The driver turns this knob by feel to choose one of ten sunroof settings. Heights are from the outer edge of the surrounding scale ring, plus toward the cabin; angles run anticlockwise from the ring's closed mark.

- Shaft: 6 mm across with a flat 2.2 mm from its axis at a shoulder at −5.5. From there the round and the flat taper in by 0.6° a side to its end at +4.6, where it is 5.8 mm across.
- Ring: bore 51.2 mm from +0.8 to +3. Behind that lip it opens to 54.2 mm.
- The pointer travels from −135° to +67.5°.
- A fixed stop rib, 2 mm wide on a 24.5 mm radius, fills −98° to +30° from height −9 to −3. The knob must end its travel against it, so that a hard turn doesn't twist the shaft.
- A rough hand applies 1.5 N m at either end.
- The knob must stay on if its fit on the shaft loosens.
- It may stand 12 mm proud. The cabin reaches 85 °C.

60,000 a year are needed.

A 1.5 N m twist needs a good hold, so a tapered grip stands 7.5 mm above the ring's outer edge, in a dish that leaves room for the fingers. The grip is slimmer toward the pointer, which can be felt in the dark, and a dot marks that end.

The knob is moulded in PC-ABS, cored from behind to a wall of about 2 mm. Its 50.4 mm rim leaves 0.4 mm to the ring's bore.

Opposite the pointer, a lug 1.4 mm thick spans 30° on the stop rib's radius. With the rib's 128° it leaves 202° of travel. At 24.5 mm, 1.5 N m is 61 N, shared over 1.4 × 4.2 mm of contact, or 10 MPa. As the rib pushes on one side only, the shaft still takes 61 N sideways, but not the twist.

The hub grips the shaft with 0.08 mm interference, and the flat carries the turning. A flange 53.6 mm across sits behind the ring's lip, so a loose knob can't fall off. The flange also hides the gate.

CAD program (FreeCAD, mm):

```python
"""Knob."""

import FreeCAD as App
import Part
from FreeCAD import Vector
from math import asin, atan2, cos, degrees, radians, sin, tan

DRAFT = 0.6  # of ribs, bosses and bores
PRESS = 0.08
RING_H = 3
KNOB_R = 25.2
GRIP_TOP, DISH, KNOB_WALL = 7.5, -3, 2
GRIP = [(-5.5, 22.5, -22.5, 9.3), (-2.5, 22, -22.1, 8.7), (0.5, 21.3, -21.6, 8.1), (3.2, 20.2, -20.8, 7.4), (5.3, 18.6, -19.6, 6.5),
        (6.7, 16.4, -17.8, 5.4), (GRIP_TOP, 13.5, -15.3, 4)]
KNOB_FLANGE = KNOB_R + 1.6
KNOB_FOOT = -1.2
SHAFT_D = 6
SHAFT_FLAT = 2.2
SHAFT_TOP = 4.6
HUB_Z = -5.5
STOP_R, STOP_ARC, STOP_H = KNOB_R - 0.7, 30, 6  # the end stops are at the knob's rim, so only the detent twists the shaft


def sector(z, width, start, span, inset=0):
    """A band along the circle of the end stops, its sides moved in by the inset."""
    sides = []
    for r in (STOP_R - width / 2 + inset, STOP_R + width / 2 - inset):
        shift = degrees(asin(inset / r))
        angles = (start + shift, start + span / 2, start + span - shift)
        sides.append([Vector(r * cos(radians(a)), r * sin(radians(a)), z) for a in angles])
    inner, outer = sides
    return Part.Wire([
        Part.LineSegment(inner[0], outer[0]).toShape(),
        Part.Arc(*outer).toShape(),
        Part.LineSegment(outer[2], inner[2]).toShape(),
        Part.Arc(inner[2], inner[1], inner[0]).toShape(),
    ])


def ring(outer_r, inner_r, z, height):
    base = Vector(0, 0, z)
    return Part.makeCylinder(outer_r, height, base).cut(Part.makeCylinder(inner_r, height, base))


def d_shaft(z, height, grow):
    r, flat = SHAFT_D / 2 + grow, SHAFT_FLAT + grow
    draft = height * tan(radians(DRAFT))
    cone = Part.makeCone(r, r - draft, height, Vector(0, 0, z))
    side = Part.makePolygon([
        Vector(-r - 1, -r - 1, z),
        Vector(flat, -r - 1, z),
        Vector(flat - draft, -r - 1, z + height),
        Vector(-r - 1, -r - 1, z + height),
        Vector(-r - 1, -r - 1, z),
    ])
    return cone.common(Part.Face(side).extrude(Vector(0, 2 * r + 2, 0)))


def knob_form(wall):
    """The dish with its grip, or the room behind them."""
    bottom = DISH - wall
    rim_r, rim_z = KNOB_R - 0.8 - wall, RING_H - 0.6 - 1.6 * wall
    # the dish is level at the axis
    half_turn = atan2(rim_z - bottom, rim_r)
    dish_r = rim_r / sin(2 * half_turn)
    middle_point = Vector(dish_r * sin(half_turn), 0, bottom + dish_r * (1 - cos(half_turn)))
    arc = Part.Arc(Vector(0, 0, bottom), middle_point, Vector(rim_r, 0, rim_z)).toShape()
    sides = Part.makePolygon([
        Vector(rim_r, 0, rim_z),
        Vector(KNOB_R - wall, 0, rim_z),
        Vector(KNOB_R - wall + 0.15, 0, -8),
        Vector(0, 0, -8),
        Vector(0, 0, bottom),
    ])
    profile = Part.Face(Part.Wire([arc] + sides.Edges))
    dish = profile.revolve(Vector(0, 0, 0), Vector(0, 0, 1), 360)
    # the seam goes beside the grip, away from the pointer
    dish.rotate(Vector(0, 0, 0), Vector(0, 0, 1), -90)
    sections = []
    for z, nose, tail, half in GRIP:
        inset = wall * (1 - max(z, 0) / 12)
        middle, reach = (nose + tail) / 2, (nose - tail) / 2 - inset
        level = z - 1.3 * wall * max(z, 0) / GRIP_TOP
        # an egg, slimmer toward the pointer
        turns = [(cos(radians(a)), sin(radians(a))) for a in range(90, 450, 15)]
        egg = [Vector(middle + reach * c, (half - inset) * s * (1 - 0.2 * c + 0.18 * c * c), level) for c, s in turns]
        curve = Part.BSplineCurve()
        curve.interpolate(Points=egg, PeriodicFlag=True)
        sections.append(Part.Wire([curve.toShape()]))
    grip = Part.makeLoft(sections, True, False, False, 8)
    return dish.fuse(grip)


knob = knob_form(0)
grip_foot = [
    e for e in knob.Edges
    if isinstance(e.Curve, Part.BSplineCurve) and e.Length > 30 and e.CenterOfMass.z < 2
]
knob = knob.makeFillet(1.5, grip_foot).cut(knob_form(KNOB_WALL))

# flange under the ring's lip, stop lug and hub
stop_tip = sector(KNOB_FOOT - STOP_H, 1.4, 180 - STOP_ARC / 2, STOP_ARC, STOP_H * tan(radians(DRAFT)))
stop_root = sector(KNOB_FOOT, 1.4, 180 - STOP_ARC / 2, STOP_ARC)
stop = Part.makeLoft([stop_tip, stop_root], True, True)
hub_r, hub_h = SHAFT_D / 2 + 1.3, GRIP_TOP - 2 - HUB_Z
hub = Part.makeCone(hub_r, hub_r + hub_h * tan(radians(DRAFT)), hub_h, Vector(0, 0, HUB_Z))
knob = knob.fuse(ring(KNOB_FLANGE, KNOB_R - 1, KNOB_FOOT, 1.5))
knob = knob.cut(ring(KNOB_R + 1, KNOB_R - KNOB_WALL, KNOB_FOOT - 8, 8))
knob = knob.fuse(stop).fuse(hub)
knob = knob.cut(d_shaft(HUB_Z, SHAFT_TOP + 0.4 - HUB_Z, -PRESS / 2))

# finger dimple
dimple = Part.makeSphere(1).transformGeometry(
    App.Matrix(8.5, 0, 0, 0, 0, 3.6, 0, 0, 0, 0, 1.8, GRIP_TOP + 0.9, 0, 0, 0, 1)
)
knob = knob.cut(dimple)

# pointer dot, a hair inside the rim of the dish
knob = knob.cut(Part.makeCylinder(1.1 - 0.005, 3, Vector(KNOB_R - 1.9, 0, 1.2)))

result = knob.removeSplitter()
Part.show(result)
```
